- Clamps a resolver's stator in its bored seat at the back of a servo motor. The stator is first turned by hand to set its zero, and then must not move.
- Datum: the face of the housing's pads, z 0, and the shaft's axis.
- Pads: three, 8 mm across, on a 60 mm circle, each with an M3 tapped hole in its middle.
- Resolver: its rim is 52.4 mm across, with its clamping face at z 4. Beyond that its body is 46 mm across.
- Tightening: 0.6 N m, about 1,000 N in the screw.
- Surroundings: closed chamber, about 100 °C, vibration.
- 15,000 a year.

A round cleat works at any angle, so nobody has to line it up, and it can be turned from bar and parted off. Free-cutting steel suits that; zinc keeps rust off.

The lip is 12 across and 2 thick. From the screw at radius 30 it reaches in to radius 24. That covers 2.2 mm of the rim and stays 1 mm clear of the resolver's body. The part below the lip is 7 across and passes the rim with 0.3 to spare.

This lower part is 3.8 long, 0.2 less than the rim's height, so the lip always meets the rim first. The screw then tips the cleat until the far edge of its foot stands on the pad. With levers of 3.3 and 7.1 mm, about 460 N of the 1,000 reach the rim. The hole is 3.4, which leaves room for the tilt.

The model, in CadQuery:

```python
"""Resolver cleat. A servo cleat: its lip lies on the resolver's rim, and its screw, with 1,000 N at 0.6 N m, tips it until the far edge of its body stands on the pad.

Drawn about its screw's axis, with z = 0 in the lip's underside; the pads' face, the brief's datum, is then at z = -4.
"""

import cadquery as cq

CLAMP_GAP = 0.2                             # under the cleat's body, so that its lip bears on the rim
RESOLVER_AT = 126
RESOLVER_RIM = 12
RESOLVER_RING_BACK = 134
CLEAT_D, CLEAT_T, CLEAT_BODY_D, CLEAT_CHAMFER = 12, 2, 7, 0.2
CLEAT_DROP = RESOLVER_AT + RESOLVER_RIM - RESOLVER_RING_BACK - CLAMP_GAP
CLEAR = {3: 3.4, 4: 4.5}

lip_d = CLEAT_D
lip_t = CLEAT_T
body_d = CLEAT_BODY_D
drop = CLEAT_DROP
screw = 3

bore, body, lip, c = CLEAR[screw] / 2, body_d / 2, lip_d / 2, CLEAT_CHAMFER
cleat = (
    cq.Workplane("XZ")
    .polyline([(bore, -drop), (body - c, -drop), (body, c - drop), (body, 0), (lip - c, 0), (lip, c), (lip, lip_t), (bore, lip_t)])
    .close()
    .revolve(360, (0, 0, 0), (0, 1, 0))
)

result = cleat
```
